The battery of this spraying drone lies inside its liquid tank, so it needs a dry, closed space that opens to the rear. Datum: centre of the tank's rear mouth, x forward into the tank.

The pack is 193 x 77 x 67 mm and weighs 2 kg. It has a 3 mm foam strip on each long face, is pulled out in gloves after each flight, and stops with its tail at x = 5. A 16 mm strap crosses behind it at x = -6, z = -22, and presses a 12 mm foam pad against its tail.

The tank is blown HDPE. Its mouth is 98 x 86.6 mm outside, accurate there, and about 93 x 83 mm inside, where the wall varies. A cone on the tank's floor offers a rest at z = -38, from x = 173 to 197.

At full thrust with the tank empty, loads reach 3 g. A leak would put crop chemicals on the battery. 1,500 a year.

To weld to the tank, this has to be HDPE as well. A one-piece blind sleeve has no seam in the liquid except the weld at the mouth, and moulding gives it that in one shot.

The sleeve is 198 mm deep with 2 mm walls. Half a degree of draft takes it from 85 x 75 mm at the mouth to about 81.5 x 71.5 mm at the closed end. The pack with its strips measures 83 x 73 mm, so it enters loosely and is gripped over about the last 80 mm of its travel.

Outside it is 89 x 79 mm, about 2 mm clear of the mouth's uneven inside. A flange with a 1.5 mm lip centres it on the mouth's outside instead. The far end rests on the cone, so 2 x 9.81 x 3 = 59 N of pack does not hang from the weld alone.

Behind the mouth a 35 mm tray guides the pack, with a slot in each side for the strap.

CAD program (build123d, mm):

```python
"""Battery bay."""

from functools import cache
from math import radians, tan
from build123d import *

DRAFT = 1
BAY_DEPTH = 198
BAY_MOUTH = (85, 75)
BAY_WALL = 2
BAY_DRAFT = 0.5
TANK_MOUTH = [size + 2 * (BAY_WALL + 3.8) for size in BAY_MOUTH]  # outside; the bay enters even an unstretched wall
TRAY_L, TRAY_H = 35, 30
CUT, KEEP = Mode.SUBTRACT, Mode.INTERSECT


def slope(angle):
    return tan(radians(angle))


def box_points(x0, x1, y0, y1):
    return [(x0, y0), (x1, y0), (x1, y1), (x0, y1)]


def centred(w, h, x=0, y=0):
    return box_points(x - w / 2, x + w / 2, y - h / 2, y + h / 2)


def slab(plane, points, depth, draft=0, r=0, both=False, mode=Mode.ADD):
    """An outline with corners of radius r, extruded from its plane; it narrows by its draft."""
    with BuildSketch(plane) as outline:
        Polygon(*points, align=None)
        if r:
            fillet(outline.vertices(), r)
    extrude(outline.sketch, abs(depth), dir=plane.z_dir * (1 if depth > 0 else -1), both=both, taper=draft, mode=mode)


def end_plane(x):
    return Plane.YZ.offset(x)


BAY_FLANGE, BAY_LIP = 2.5, 1.5
STRAP_X, STRAP_Z, STRAP_W = -5, -22, 16


@cache
def make_battery_bay():
    """From the middle of the tank's mouth. A blind sleeve in the liquid, with a tray behind."""
    w, h = BAY_MOUTH
    seat = (TANK_MOUTH[0] + 2, TANK_MOUTH[1] + 0.6)
    with BuildPart() as flange:  # its lip centres it on the mouth's outside, which the blow mould sizes
        slab(end_plane(-BAY_FLANGE), centred(*(size + 2 * BAY_LIP for size in seat)), BAY_FLANGE + BAY_LIP, DRAFT, r=7 + BAY_LIP)
        slab(end_plane(0), centred(*seat), BAY_LIP, -DRAFT, r=7, mode=CUT)
    with BuildPart() as bay:
        slab(end_plane(0), centred(w + 2 * BAY_WALL + 1.4, h + 2 * BAY_WALL + 1.4), -TRAY_L, BAY_DRAFT, r=5.7)
        slab(Plane.XZ, [(0, -h), (0, h / 2 - 8), (-14, TRAY_H - h / 2), (4 - TRAY_L, TRAY_H - 2 - h / 2), (-TRAY_L, TRAY_H - 8 - h / 2), (-TRAY_L, -h)], w, both=True, mode=KEEP)
        slab(end_plane(0), centred(w + 2 * BAY_WALL, h + 2 * BAY_WALL), BAY_DEPTH + BAY_WALL, BAY_DRAFT, r=5)
        add(flange.part)
        grow = 2 * TRAY_L * slope(BAY_DRAFT)
        slab(end_plane(-TRAY_L), centred(w + grow, h + grow), TRAY_L + BAY_DEPTH, BAY_DRAFT, r=3.3, mode=CUT)
        slab(Plane.XZ, centred(3, STRAP_W + 1, STRAP_X - 0.5, STRAP_Z), w, both=True, mode=CUT)
    return bay.part


result = make_battery_bay()
```
